A robot vacuum's bumper floats on four identical guides; we need 40,000 a year. Each guide stands on a flat plastic face over a 2.3 mm pilot hole, 9 mm deep, and must keep a moving plate against that face without gripping it.

Measured from the hole's centre, two guides work in a PC-ABS plate that thins from 2.8 mm at its window's front edge to 2.5 mm at its rear end. Its window reaches 5.4 mm to each side, 6.7 mm forward and 3 mm rearward at rest; the plate then moves up to 3.5 mm rearward and 2.2 mm sideways. The other two work in an acetal plate 3 mm thick with a slot 6.2 mm wide and 10.8 mm long, which moves 2.2 mm either way along the slot.

Springs press a plate on its guide with about 2 N; impacts are stopped elsewhere. Expect floor dust and no grease. There is room 8 mm round the hole and 12 mm off the face, fixings included.

The plate has to stay loose however hard the guide is fastened. So a sleeve 3.2 mm long stands on the face and takes the screw's force, and a flange on its end holds the plate. That leaves 0.4 to 0.7 mm of play on the thinner plate and 0.2 mm on the other.

The sleeve is 6 mm across, which runs in the 6.2 mm slot with 0.2 mm to spare. Its 3.3 mm bore clears a 2.9 mm thread-forming screw and leaves a 1.35 mm wall.

The flange is 15 mm across. At rest the window's front edge is 6.7 mm away, so the flange still covers it by 0.8 mm; a 13 mm flange would miss it. It is 1.6 mm thick.

Acetal slides dry on the PC-ABS plate. On the acetal one it wears faster and may squeak, which 2 N and such short strokes allow. 40,000 a year suits a small mould. It parts under the flange and is gated on the rim, away from the sliding faces.

The model, in build123d:

```python
"""Guide bush. Its sleeve stands on z = 0 and takes the screw's force, so that the flange leaves the bumper free"""

from build123d import *

DRAFT = 1.0
CLEAR = 3.3
BUSH_D, BUSH_L, BUSH_FLANGE, BUSH_T = 6, 3.2, 15, 1.6


def flat(edges):
    """The face inside a closed chain of edges, looking up."""
    face = Face(Wire(edges))
    return face if face.normal_at().Z > 0 else -face


def outline(*corners, r=0):
    """A polygon; a third number is that corner's own radius."""
    face = flat(Wire.make_polygon([c[:2] for c in corners]).edges())
    for c in corners:
        if radius := (c[2] if len(c) > 2 else r):
            face = face.fillet_2d(radius, [face.vertices().sort_by_distance(c[:2])[0]])
    return face


def discs(d, *centres):
    return [Face(Wire.make_circle(d / 2, Plane((*c[:2], 0)))) for c in centres or [(0, 0)]]


def prism(faces, z0, z1, draft=DRAFT, on=Plane.XY):
    """Solids that have these outlines at z0 and lean in by the draft on their way to z1."""
    solids = []
    for face in faces if isinstance(faces, list) else (faces.sketch if isinstance(faces, BuildSketch) else faces).faces():
        solid = Solid.extrude(Pos(0, 0, z0) * face, (0, 0, z1 - z0))
        if draft:
            walls = [f for f in solid.faces() if abs(f.normal_at().Z) < 0.5]
            solid = solid.draft(walls, Plane((0, 0, z0), z_dir=(0, 0, z1 - z0)), draft)
        solids.append(on.location * solid)
    return solids


def pad(faces, z0, z1, draft=DRAFT, on=Plane.XY, mode=Mode.ADD):
    """Extrudes outlines, with draft, onto the piece being built."""
    add(prism(faces, z0, z1, draft, on), mode=mode)


def pocket(faces, z0, z1, draft=DRAFT, on=Plane.XY):
    pad(faces, z0, z1, draft, on, Mode.SUBTRACT)


def turned(*corners):
    """A profile of (radius, height) corners, revolved about z."""
    return Solid.revolve(Plane.XZ.location * outline(*corners), 360, Axis.Z)


def screw_holes(centres, z0, z1, d=CLEAR):
    pocket(discs(d, *centres), z0, z1, 0)


r, top = BUSH_D / 2, BUSH_L + BUSH_T
with BuildPart() as bush:
    add(turned((0, 0), (r - 0.3, 0), (r, 0.3), (r, BUSH_L), (BUSH_FLANGE / 2, BUSH_L), (BUSH_FLANGE / 2, top), (0, top)))
    screw_holes([(0, 0)], 0, top)

result = bush.part
```
